The first gear of a toy's drive sits on the shaft of a small brushed motor.

Along the shaft, from the motor's mounting face:
1. A bearing boss ends at 1.6 mm; the shaft, 2.0 mm across and knurled, ends at 9.0.
2. The driven wheel lies from 2.0 to 4.0. It is acetal with 38 teeth, module 0.5, 20 degrees, profile shift -0.3. Its axis is 11.75 mm from the motor's.
3. The gear is fitted to the motor first. Both then go in through a hole of 6.2 mm in the gearbox's wall.

It runs at about 7,300 rpm, and must hold the motor's stall torque of 2.7 mN m without slipping. It should run quietly. 100,000 are needed a year.

The centre distance settles the teeth: 2 × 11.75 / 0.5 = 47, less 38, leaves 9. With a shift of +0.3 to match the wheel, the pinion is 5.7 mm across the tips and passes the 6.2 mm hole. A tenth tooth would bring it to 6.2, and it would stick. The shift also thickens the teeth at their roots, where so small a gear is undercut.

At stall the tooth force is only 2.7/2.25 = 1.2 N, so moulded acetal is strong enough, and it runs more quietly than brass.

The mesh needs 2 mm of width, but I make the pinion 5 mm long for its grip on the shaft. The bore is 1.95 mm, a light press that leaves 0.8 mm of wall under the tooth roots. A lead-in opens the bore on the motor's side. Fitted 0.3 mm clear of the boss, the pinion covers the wheel's whole width.

CAD program (CadQuery, mm):

```python
"""Motor pinion. z = 0 is its end away from the motor, 6.9 mm from the mounting face, and z points toward the motor.
MOTOR_PINION_X is measured across the whole toy, where that face lies at 17.3."""

import math
import cadquery as cq

MODULE, PRESSURE_ANGLE, SHIFT, ADDENDUM, BACKLASH = 0.5, 20, 0.3, 0.9, 0.1
MOTOR_TEETH = 9
MOTOR_PINION_X, MOTOR_PINION_BORE = (10.4, 15.4), 1.95  # the bore is 0.05 under its shaft, whose knurl adds to the press


def polar(radius, degrees):
    angle = math.radians(degrees)
    return radius * math.cos(angle), radius * math.sin(angle)


def hub_bore(z0, z1, d):
    """For a knurled shaft, with a lead-in at z0."""
    r, way = d / 2, math.copysign(1, z1 - z0)
    points = [(0, z0), (r + 0.25, z0), (r, z0 + 0.3 * way), (r, z1), (0, z1)]
    return cq.Workplane("XZ").polyline(points).close().revolve(360, (0, 0), (0, 1))


def half_tooth(teeth, shift, radius, module=MODULE):
    """Half the angle that an involute tooth takes up at this radius."""
    pitch, alpha = module * teeth / 2, math.radians(PRESSURE_ANGLE)
    roll = math.acos(min(pitch * math.cos(alpha) / radius, 1))
    thick = module * (math.pi / 2 + 2 * shift * math.tan(alpha)) - BACKLASH / 2
    return math.degrees(thick / 2 / pitch + math.tan(alpha) - alpha - math.tan(roll) + roll)


def toothed(teeth, z0, z1, module=MODULE, shift=SHIFT):
    """A spur pinion with a tooth on x, shifted outward."""
    pitch = module * teeth / 2
    root, tip = pitch - module * (1.25 - shift), pitch + module * (ADDENDUM + shift)
    foot = pitch * math.cos(math.radians(PRESSURE_ANGLE))
    radii = (root, foot, (2 * foot + tip) / 3, tip)
    profile = cq.Workplane("XY", origin=(0, 0, z0))
    for k in range(teeth):
        rising, falling = [[polar(r, 360 * k / teeth + way * half_tooth(teeth, shift, r, module)) for r in radii]
                           for way in (-1, 1)]
        profile = profile.lineTo(*rising[0]) if k else profile.moveTo(*rising[0])
        profile = (
            profile.lineTo(*rising[1])
            .threePointArc(rising[2], rising[3])
            .lineTo(*falling[3])
            .threePointArc(falling[2], falling[1])
            .lineTo(*falling[0])
        )
    return profile.close().extrude(z1 - z0)


length = MOTOR_PINION_X[1] - MOTOR_PINION_X[0]
result = toothed(MOTOR_TEETH, 0, length).cut(hub_bore(length, 0, MOTOR_PINION_BORE))
```
